- Ties a balancing rope to the underside of a clamp block on a vertical sleeve.
- Datum: the sleeve's axis, and the block's underside. The sleeve, 40 mm outside, continues downward past it.
- Rope: pulls straight up, 46 mm behind the axis. It ends in an M5 stud, 20 mm long, with a 4.7 mm nut above the part and a 6.2 mm lock nut below.
- Block: its underside reaches 22.5 mm ahead of and behind the axis, with a 0.5 mm chamfer. It has two M5 threads, 10 mm deep, 16 mm ahead of and behind the axis and 21.5 mm to the right.
- On the left, the block's rear edge is straight for 19 mm only.
- Pull: up to 137 N.
- 300 a year; oil mist.

The rope pulls up outside the block, so the part pivots on the block's rear edge and the screws hold its front up. The lever is 46 - 22 = 24 mm, and the moment 3.3 Nm. A flat plate is enough: at that edge it is about 50 mm wide and 4 mm thick, which gives 25 MPa.

Both threads lie to the right of the rope, so the block's edge takes the load 8 to 17 mm to the right of it, where the lines from the rope to the two screws cross the edge. A plate on that side alone would hold, but it would be only 32 mm wide at the edge and would twist more, so I carry it 18 mm to the left as well. There it still bears on the straight part of the block's edge.

The plate reaches round the sleeve with a 20.5 mm radius, 0.5 mm clear, and is open on the far side. All three holes are 5.5 mm, for M5. The plate and both nuts take 15 mm of the stud.

It is laser-cut from mild steel with no bends, and zinc-plated.

The part in CadQuery (millimetres):

```python
"""Rope anchor. The origin is on the sleeve's axis, at the plate's lower face; the block's underside is at z = 4. x points ahead, y to the left."""

import cadquery as cq

CLEARANCE = {4: 4.5, 5: 5.5, 6: 6.6, 8: 9}
SLEEVE_D = 40
ROPE_X = -46
ANCHOR_T = 4
ANCHOR_THREAD = 5
ANCHOR_SCREWS = [(-16, -21.5), (16, -21.5)]
ANCHOR_OUTLINE = [(-54, 7), (-54, -7), (-22, -32), (17, -32), (22.5, -26), (22.5, -12), (-8, -12), (-8, 18), (-30, 18)]
ANCHOR_GAP, ANCHOR_CORNER_R = 0.5, 2

sleeve = cq.Workplane("XY").circle(SLEEVE_D / 2 + ANCHOR_GAP).extrude(ANCHOR_T)

anchor = (
    cq.Workplane("XY")
    .polyline(ANCHOR_OUTLINE)
    .close()
    .extrude(ANCHOR_T)
    .cut(sleeve)
    .edges("|Z")
    .fillet(ANCHOR_CORNER_R)
    .faces(">Z")
    .workplane(origin=(0, 0, ANCHOR_T))
    .pushPoints([(ROPE_X, 0), *ANCHOR_SCREWS])
    .hole(CLEARANCE[ANCHOR_THREAD])
)

result = anchor
```
